Two of these, face to face, join two hydraulic cylinders to a crane boom's first extension. Datum: the extension's middle plane and its roof.

- Extension: hollow section 114.3 mm wide, outer corner radius 9.5.
- Two cylinder necks, 40 mm in diameter, pass through 70 mm to either side, 55.1 mm above the roof. They bear on washers 58 mm across, and must be able to find their own line.
- A third cylinder, 60 mm in diameter, lies between them in the middle plane at the same height, and slides past. So do the ports and the valve on its top, which stand 50 mm above its centre and are up to 56 mm wide.
- Force: 41.2 kN from each neck, along the boom.
- The shop cuts plate no thicker than 20 mm.
- Outdoors.
- 40 a year.

Each cylinder pushes 55.1 mm above the roof and bends the saddle with 2.27 kN m. One 19.05 mm plate, 104 mm wide on each side of the middle, would see 2,270,000 / 6,290 = 361 MPa at the roof, more than S355 yields at. Thicker plate cannot be cut, so two are welded together. As one piece they bring it down to about 90 MPa.

The plate sits astride the extension and reaches 48 mm down its sides, so that the seams also grip the webs. A round notch in the top, 74 mm wide, leaves 7 mm round the third cylinder.

The neck holes are 42.5 mm, which gives each neck 1.25 mm all round to settle. The plate extends 34 mm outward from each hole's centre and 33 mm towards the notch, so the 58 mm washers lie fully on metal.

CAD program (build123d, mm):

```python
"""First saddle. x = 0 is the extension's middle plane; y points up, and the extension's roof lies at y = 259.875."""

import math
from build123d import *

T13 = 12.7
T19 = 19.05
BOOM_V0 = 63
BOOM_H = 209.6
BOOM_MID = BOOM_V0 + BOOM_H / 2
SECTIONS = ((114.3, 184.15, 1535), (88.9, 158.75, 1575), (63.5, 133.35, 1690))
SECTION_R = 9.525
TELE_V = 315
TELE_Y = 70
SADDLE_T = (2 * T19, 2 * T13, T19)
SADDLE_HOLE = 42.5
NOTCH_R = 37


def joined(stretches):
    """A face from its corners in turn; each is one point, or the start, middle and end of an arc."""
    edges = []
    for here, following in zip(stretches, stretches[1:] + stretches[:1]):
        if len(here) == 3:
            edges.append(Edge.make_three_point_arc(*here))
        if (following[0] - here[-1]).length > 1e-6:
            edges.append(Edge.make_line(here[-1], following[0]))
    face = Face(Wire(edges))
    return face if face.normal_at().Z > 0 else -face


def outline(*corners):
    """A face through corners (x, y), or (x, y, radius) where they are rounded."""
    points, stretches = [Vector(*c[:2]) for c in corners], []
    for k, (corner, p) in enumerate(zip(corners, points)):
        if len(corner) < 3 or not corner[2]:
            stretches.append([p])
            continue
        a, b = (points[k - 1] - p).normalized(), (points[(k + 1) % len(points)] - p).normalized()
        half, r = math.acos(a.dot(b)) / 2, corner[2]
        stretches.append([p + a * (r / math.tan(half)), p + (a + b).normalized() * (r / math.sin(half) - r), p + b * (r / math.tan(half))])
    return joined(stretches)


def discs(d, points):
    """Circles of diameter d, to cut as holes."""
    return [Face(Wire.make_circle(d / 2, Plane((x, y, 0)))) for x, y in points]


def saddle_seat(stage):
    """What a saddle leaves out to sit over its section."""
    w, h = SECTIONS[stage - 1][:2]
    x, top = w / 2 + 0.2, BOOM_MID + h / 2
    return outline((-x, BOOM_MID), (x, BOOM_MID), (x, top, SECTION_R), (-x, top, SECTION_R))


x, top = TELE_Y + 34, TELE_V + 34
half = [(90, 212, 6), (x, 250, 20), (x, top, 26), (NOTCH_R, top, 6), (NOTCH_R, TELE_V - NOTCH_R, NOTCH_R - 0.5)]
with BuildPart() as saddle:
    with BuildSketch():
        add(outline(*half, *[(-p[0], *p[1:]) for p in half[::-1]]))
        add([saddle_seat(1), *discs(SADDLE_HOLE, [(-TELE_Y, TELE_V), (TELE_Y, TELE_V)])], mode=Mode.SUBTRACT)
    extrude(amount=SADDLE_T[0] / 2)

result = saddle.part
```
